Microplates vary in size, yet a pipette must find their wells. In one corner of each plate pocket, this part pushes the plate into the opposite corner.

Positions are from the axis of a bought sprung pin, with heights from the pocket's floor:
- Pin: 3 mm across, top at 4.5 mm. It yields up to 1 mm sideways by tilting about a point 4.5 mm below the floor, with 10 N.
- The pocket's corner is at x 0, y 1.2, and the pocket lies toward -x and +y.
- Recess for this part: x -8 to 4, y -4 to 8, corners of 3.2 mm. The tray's top is at 6 mm.
- A plate pushed home leaves 0.19 to 0.69 mm to the pocket's side in x, and 0.17 to 0.67 in y. Its corner radius is 1.58 to 4.78 mm.
- Plates come straight down, by hand. Wet now and then.
- 1,500 a year.

The plate's corner radius varies by a factor of three, so pushing on the corner would be vague. The clip is an L with two jaws that bear on the plate's sides instead. They run 5.65 and 6.85 mm from the inner corner, whose 1.6 mm radius just matches the sharpest plate corner.

Each jaw stands 0.55 mm into the pocket. The largest plate pushes it back by about 0.4 mm, and both jaws together by 0.52 mm across the corner. As the clip tilts, it bears on the plate with its lower edge, 5.7 mm over the pivot, so the pin's top, 9 mm over it, moves 0.83 mm. That is within the pin's reach of 1 mm, with 0.17 mm to spare. The smallest leaves up to 0.14 mm of play, which I accept.

The clip reaches from 1.2 to 7 mm over the floor. The gap below lets it tilt, and the 0.8 mm chamfer on top leads the plate in. A blind hole of 3.1 mm, 3.3 mm deep, is bonded onto the pin.

It is milled from stainless steel 303, which withstands spills and the rubbing of plates.

The model, in OpenSCAD:

```openscad
// Plate clip. About its pin, with heights from the bench: the pocket's floor is at 94. A plate slides down the chamfer of its two jaws, and pushes each back by up to 0.4.

$fn = 96;
eps = 0.01;

TRAY_TOP = 100;
POCKET_DEPTH = 6;
POCKET_LEAD = 0.8;
CLIP_BACK = 2.9;
CLIP_FACE = 7.4;
CLIP_OUT = 1.2;
CLIP_Z = [95.2, 101];
CLIP_BITE = 0.55;  // its jaws stand so far into the pocket; they bear on the plate's sides, and clear its corner, whose radius may be 3.18 +-1.6
CLIP_ROOT = 1.6;
THRUST_PIN = [3, 4.5];

function unit(v) = v / norm(v);

// The arc at a right-angled corner p (x, y, radius), between its neighbours a and b, with the outline inset.
function arc(a, p, b, inset) =
    let (
        corner = [p[0], p[1]],
        u = unit([a[0], a[1]] - corner),
        v = unit([b[0], b[1]] - corner),
        centre = corner + p[2] * (u + v),
        side = v[0] * u[1] - v[1] * u[0],  // 1 at an outer corner, -1 at an inner one
        r = p[2] - side * inset,
        steps = $fn / 4
    )
    [for (i = [0 : steps]) centre - r * (v * cos(90 * i / steps) + u * sin(90 * i / steps))];

// An outline through right-angled corners (x, y, radius), counterclockwise.
function outline(points, inset = 0) =
    let (n = len(points))
    [for (i = [0 : n - 1]) each arc(points[(i + n - 1) % n], points[i], points[(i + 1) % n], inset)];

// An outline extruded from z[0] to z[1], with a chamfer around its top.
module chamfered_prism(points, z, lead) {
    side = outline(points);
    top = outline(points, lead);
    n = len(side);
    polyhedron(
        points = concat(
            [for (p = side) [p[0], p[1], z[0]]],
            [for (p = side) [p[0], p[1], z[1] - lead]],
            [for (p = top) [p[0], p[1], z[1]]]
        ),
        faces = concat(
            [[for (i = [0 : n - 1]) i]],
            [[for (i = [n - 1 : -1 : 0]) 2 * n + i]],
            [for (k = [0, n], i = [0 : n - 1]) [k + i, k + n + i, k + n + (i + 1) % n]],
            [for (k = [0, n], i = [0 : n - 1]) [k + i, k + n + (i + 1) % n, k + (i + 1) % n]]
        ),
        convexity = 4
    );
}

x = -CLIP_BITE;
y = CLIP_OUT + CLIP_BITE;

difference() {
    chamfered_prism([
        [CLIP_BACK, -CLIP_BACK, 2.6],
        [CLIP_BACK, CLIP_FACE, 1.8],
        [x, CLIP_FACE, 1],
        [x, y, CLIP_ROOT],
        [-CLIP_FACE, y, 1],
        [-CLIP_FACE, -CLIP_BACK, 3]
    ], CLIP_Z, POCKET_LEAD);
    translate([0, 0, CLIP_Z[0] - eps])
        cylinder(d = THRUST_PIN[0] + 0.1, h = TRAY_TOP - POCKET_DEPTH + THRUST_PIN[1] - CLIP_Z[0] + eps);
}
```
